A nose camera hangs between two of these, and the pilot tilts it by hand. Datum: the axis of a vertical post, x forward, at half the post's height.

- The post is 6 mm across and 25 long, between two decks that should trap the part.
- The camera's flat side lies 10 mm inboard of the post's axis.
- The tilt axis is at x = 10, at mid height: an M2 × 6 screw from outside, which needs about 3 mm of thread in the camera.
- The camera weighs 29 g, with its centre of mass about 4 mm from the tilt axis. It must stay where it is put, without a lock, even at full thrust: 148 N on a craft that weighs 1.9 kg before its battery.
- The other side of the nose is a mirror image; one part number for both would halve the tooling.
- 4,000 a year.

Holding a tilt without a lock means friction, and a soft part gives it: the screw squeezes the cheek against the camera. At rest the camera's weight turns it with only 0.28 N × 4 mm, about 1.1 N mm. Full thrust gives at most 148 N / 1.9 kg = 78 m/s², and so 0.029 kg × 78 m/s² × 4 mm, about 9 N mm. With a friction of about 0.4 at a radius of 1.6 mm on each side of the camera, that takes 9 / (2 × 0.4 × 1.6), about 7 N at each screw, so a light squeeze is enough. TPU is soft enough for that, and moulds well.

A sleeve with a 5.95 mm bore grips the post, with a 0.5 mm lead-in at each end, and fills the 25 mm between the decks. From it a 3 mm wall runs forward along the camera to x = 20. That leaves 3 mm of the screw for the camera. The pivot hole is 2.2 mm, and the wall narrows to 8 mm high at its tip.

The part is symmetrical about mid height. Turned over, it becomes its own mirror image, so one mould serves both sides. The mould parts at the same height, with 0.8° of draft each way, which leaves the wall thickest round the screw. The pivot hole lies across the draw, so the mould needs a sliding pin for it.

The part in FreeCAD (millimetres):

```python
"""Cheek. About its post and its middle height, so that one piece serves both sides."""

import math
import FreeCAD as App
import Part
from FreeCAD import Vector

PLATE_T = 4
ARM_T = 9
SHORT_POST = 25
LANDING_H = 6
Z_TAIL = LANDING_H
Z_ARM = Z_TAIL + PLATE_T
Z_NOSE = Z_ARM + ARM_T
Z_DECK = Z_NOSE + PLATE_T
CORNER_R = 1.2
NOSE_POST = (156, 20)
POST_D = 6
CAMERA_W = 20
PIVOT = (166, 0, Z_DECK + SHORT_POST / 2)
CHEEK_T, CHEEK_D, CHEEK_TIP, CHEEK_FLAT, CHEEK_SLOPE, M2_HOLE = 3, 11, 176, 8, 168, 2.2
SLEEVE_BORE, SLEEVE_MOUTH, DRAFT = POST_D - 0.05, 0.5, 0.8  # the soft sleeves push onto their posts by hand, and the plates trap them


def rounded(corners, radius=CORNER_R, inset=0, z=0):
    """A polygon with round corners; a third number gives a corner its own radius.

    The corners run counterclockwise; the outline is drawn at height z, moved inwards by inset.
    """
    points, arcs = [Vector(c[0], c[1], z) for c in corners], []
    for k, corner in enumerate(points):
        r = corners[k][2] if len(corners[k]) > 2 else radius
        back, on = ((points[(k + step) % len(points)] - corner).normalize() for step in (-1, 1))
        half = back.getAngle(on) / 2
        middle = (back + on).normalize()
        centre = corner + middle * (r / math.sin(half))
        arc = (corner + back * (r / math.tan(half)), centre - middle * r, corner + on * (r / math.tan(half)))
        # an outer corner gets tighter as the outline shrinks, an inner one wider
        scale = (r - inset if on.cross(back).z > 0 else r + inset) / r
        arcs.append([centre + (p - centre) * scale for p in arc])
    edges = []
    for last, arc in zip(arcs[-1:] + arcs, arcs):
        edges += [Part.LineSegment(last[2], arc[0]).toShape(), Part.Arc(*arc).toShape()]
    return Part.Wire(edges)


def section(points):
    """A half section (radius, height) to revolve about Z."""
    corners = [Vector(x, 0, z) for x, z in points]
    return Part.Face(Part.makePolygon(corners + corners[:1]))


CHEEK_IN = CAMERA_W / 2 - NOSE_POST[1]  # the face against the camera, from the post
CHEEK_PIVOT = PIVOT[0] - NOSE_POST[0]


def sleeve_bore(length):
    """The room for a post from z = 0 up, with a lead-in at each end."""
    r, c = SLEEVE_BORE / 2, SLEEVE_MOUTH
    profile = section([(0, 0), (r + c, 0), (r, c), (r, length - c), (r + c, length), (0, length)])
    return profile.revolve(Vector(0, 0, 0), Vector(0, 0, 1), 360)


r, tip, half = CHEEK_D / 2, CHEEK_TIP - NOSE_POST[0], SHORT_POST / 2
plan = [(-r, CHEEK_IN, 1), (tip, CHEEK_IN, 0.8), (tip, CHEEK_IN + CHEEK_T, 0.8), (r + 1, CHEEK_IN + CHEEK_T, 0.8), (r - 1, r, 4.5), (-r, r, 4.5)]
inset = half * math.tan(math.radians(DRAFT))
upper = Part.makeLoft([rounded(plan), rounded(plan, inset=inset, z=half)], True, True)

slope = section([(CHEEK_SLOPE - NOSE_POST[0], half), (tip, CHEEK_FLAT / 2), (tip + 1, CHEEK_FLAT / 2), (tip + 1, half)])
slope.translate(Vector(0, -CHEEK_D * 2, 0))
upper = upper.cut(slope.extrude(Vector(0, CHEEK_D * 4, 0)))

cheek = upper.fuse(upper.mirror(Vector(0, 0, 0), Vector(0, 0, 1))).removeSplitter()
cheek = cheek.cut(sleeve_bore(SHORT_POST).translated(Vector(0, 0, -half)))
cheek = cheek.cut(Part.makeCylinder(M2_HOLE / 2, CHEEK_D * 4, Vector(CHEEK_PIVOT, -CHEEK_D * 2, 0), Vector(0, 1, 0)))

result = cheek.removeSplitter()
Part.show(result)
```
